Six of these hold the upper deck of a small racing quadcopter at a fixed height over the lower one. The datum is the lower deck's upper face; the upper deck's underside is 35 mm above it. Both decks are 1.5 mm thick, with 3.2 mm holes on the post's axis, and either deck must come off without disturbing the other.

At the front pair the edge of an upright plate comes within 3 mm of the post's axis, and it must not touch. If the craft lands upside down, one post may take the whole 124 N. It lives outdoors in dry weather, is handled at every repair, and is needed 24,000 times a year.

A plain round pillar with a separate M3 screw at each end lets either deck come off alone. I turn it from 5 mm aluminium 6061-T6 bar and anodise it; at 24,000 a year it is a quick bar job with no milling.

The 5 mm diameter leaves 0.5 mm to the upright plate, and a 1 mm wall round the M3 thread. The stress is highest at the end faces, where a deck bears only from its 3.2 mm hole out to the chamfer at 4.4 mm. That is π/4 x (4.4² - 3.2²) = 7.2 mm², so 124 N gives about 17 MPa, far below the alloy's yield of about 240 MPa.

Each end is tapped 6 mm deep, with the drill going on to 7.5 mm for the tap's lead. An M3 x 6 screw through the 1.5 mm deck then has 4.5 mm of thread, one and a half diameters, and cannot bottom. The middle stays solid. A 0.3 mm chamfer keeps burrs off the decks, and both ends are alike, so the post cannot go in the wrong way up.

CAD program (build123d, mm):

```python
"""Post."""

import math
from build123d import *

PILLAR_D = 5
POST_H = 35
M3 = 3
M3_CORE = 2.5
TAP_DEPTH, CORE_DEPTH, EDGE_BREAK = 6, 7.5, 0.3  # both ends of the post
UP = (Align.CENTER, Align.CENTER, Align.MIN)
CUT = Mode.SUBTRACT


def rounded(points, radius=0):
    """A face through corners (x, y) or (x, y, radius of their own)."""
    with BuildSketch(mode=Mode.PRIVATE) as sketch:
        with BuildLine():
            Polyline([p[:2] for p in points], close=True)
        make_face()
        for x, y, *own in points:
            if r := own[0] if own else radius:
                fillet(sketch.vertices().sort_by_distance((x, y, 0))[0], r)
    face = sketch.sketch.face()
    return face if face.normal_at().Z > 0 else -face


def turned(profile, radius=0):
    """The solid that a profile of (radius, height) corners sweeps about z."""
    with BuildPart(mode=Mode.PRIVATE) as part:
        with BuildSketch(Plane.XZ):
            add(rounded(profile, radius))
        revolve(axis=Axis.Z)
    return part.part


def drill_point(d):
    return d / 2 / math.tan(math.radians(59))


def tapped_hole(d, depth, core_d, core_depth):
    """A blind thread from z = 0 upward, with the drilled hole beyond it."""
    return turned([(0, 0), (d / 2, 0), (d / 2, depth), (core_d / 2, depth), (core_d / 2, core_depth), (0, core_depth + drill_point(core_d))])


height = POST_H

with BuildPart() as part:
    Cylinder(PILLAR_D / 2, height, align=UP)
    chamfer(part.edges().filter_by(GeomType.CIRCLE), EDGE_BREAK)
    with Locations(Location(), Location((0, 0, height), (180, 0, 0))):
        add(tapped_hole(M3, TAP_DEPTH, M3_CORE, CORE_DEPTH), mode=CUT)

result = part.part
```
